The outlet line of a separation capillary ends in this vessel. Any change of liquid level there would push the protein bands along, so the line must dip into a surface that stays at one height, 40 mm above the floor of the vessel's pocket, however much waste has collected.

The pocket is 22.5 mm across and 26 mm deep, in a holder that slides up and down to set the level. A neighbouring deck stands 13.6 mm from the pocket's axis, above the holder. The line is a soft tube, 0.8 mm outside, which comes from above and hangs 20 mm below the surface.

Each run delivers about 17 µL of sample and 26 µL of rinse water, with traces of dilute phosphoric acid or sodium hydroxide. The operator must see how full the vessel is, and lifts it out in gloves to empty it. It carries no load but its contents. We need 200 a year.

A steady level calls for an overflow, so this is a bottle within a vial. The inner bottle stays full to its brim at 40 mm, and whatever arrives runs over into the vial round it. The operator must first fill the bottle with water, from a syringe with a thin needle, and top it up after each emptying: it holds 1.55 mL, which the runs alone would take about 36 turns to bring, with the level rising all the while.

The bottle is 10 mm across and narrows to a neck of 2.5 mm bore. Round the 0.8 mm line that leaves 4.4 mm² of surface, so one run's 17 µL makes good almost 4 mm of evaporation. In the bottle's 8 mm bore it would make good only 0.3 mm.

The vial is 22 mm across, which leaves 0.5 mm of play in the pocket, and 14 mm of it stand above the holder for the fingers. Up to the bottle's shoulder it holds π x (10² - 5²) x 28 = 6.6 mL, or about 150 runs.

Borosilicate glass is clear and stands the dilute acid and base. Both pieces are worked from tube on a glass lathe, with a 1 mm wall, 0.9 mm in the bottle's sloping shoulder, and a 3 mm radius at the heel. The bottle is sealed to the vial's floor, and the whole is annealed to take out the stress.

CAD program (CadQuery, mm):

```python
"""Waste vial."""

import cadquery as cq

VIAL_D = 22
VIAL_H = 40
VIAL_WALL = 1
VIAL_HEEL = 3
BOTTLE = [(5, VIAL_WALL / 2), (5, 29), (2.25, 34), (2.25, VIAL_H)]  # stands in the vial: its neck holds the outlet line, and it overflows at a steady level


def turned(profile):
    return cq.Workplane("XZ").polyline(profile).close().revolve(360, (0, 0, 0), (0, 1, 0))


vial = (
    cq.Workplane("XY")
    .circle(VIAL_D / 2)
    .extrude(VIAL_H)
    .faces("<Z")
    .edges()
    .fillet(VIAL_HEEL)
    .faces(">Z")
    .shell(-VIAL_WALL)
    .union(turned(BOTTLE + [(r - VIAL_WALL, z) for r, z in BOTTLE[::-1]]))
)

result = vial
```
